The camera box of a crawlspace robot has a 34.3 mm round hole in its 2.5 mm thick front wall, which is 54 mm wide and 48 high, and a part is needed there that holds a 28 x 2 mm glass window, keeps out drips and shades the glass from light off to the side. Taking the wall's outer face as datum, the zoom lens behind it is 19 mm across and lies 4.5 mm inside, with its rim ending at 3 mm, and must keep a free view; the part also stands out furthest at camera height, so it meets hanging pipes and timbers first, and 100 a year are needed.

A round part with steps inside and out would turn well, but at 100 a year it prints in nylon powder along with the box's other parts, without a tool. PA12 also gives a little when it hits a pipe. It prints with its axis upright, which keeps the bores round.

A 34 mm spigot fills the wall's hole, and a 46 mm ring covers the joint, where the part is glued in. The glass goes in from behind against a shoulder 1 mm in front of the wall and is glued there. A direct hit would push it off that seat, so the tube has to keep things away from it.

The tube stands 10 mm proud, with a 3 mm wall and a 24 mm bore. It shades the glass and takes the bumps. From the lens's centre the view is free to about 41° off axis (12 mm at 13.9 mm). Shading at the picture's corners, at the widest zoom, is to be tested.

CAD program (CadQuery, mm):

```python
"""Lens hood. z = 0 on the front of the box."""

import cadquery as cq

HEAD_WALL = 2.5
LENS_RING_D, LENS_TUBE_D, LENS_BORE, LENS_SPIGOT_D, GLASS_D = 46, 30, 24, 34, 28


ring, barrel, bore, spigot, glass = (d / 2 for d in (LENS_RING_D, LENS_TUBE_D, LENS_BORE, LENS_SPIGOT_D, GLASS_D + 0.2))
hood = (
    cq.Workplane("XZ")
    .polyline([(glass, -HEAD_WALL), (spigot - 0.5, -HEAD_WALL), (spigot, 0.5 - HEAD_WALL), (spigot, 0), (ring, 0), (ring, 2.5), (ring - 2.5, 5.5), (ring - 4, 5.5), (ring - 4.5, 4.5), (barrel, 4.5),
               (barrel, 9.4), (barrel - 0.6, 10), (bore + 0.6, 10), (bore, 9.4), (bore, 1), (glass, 1)])
    .close()
    .revolve(360, (0, 0), (0, 1))
)

result = hood
```
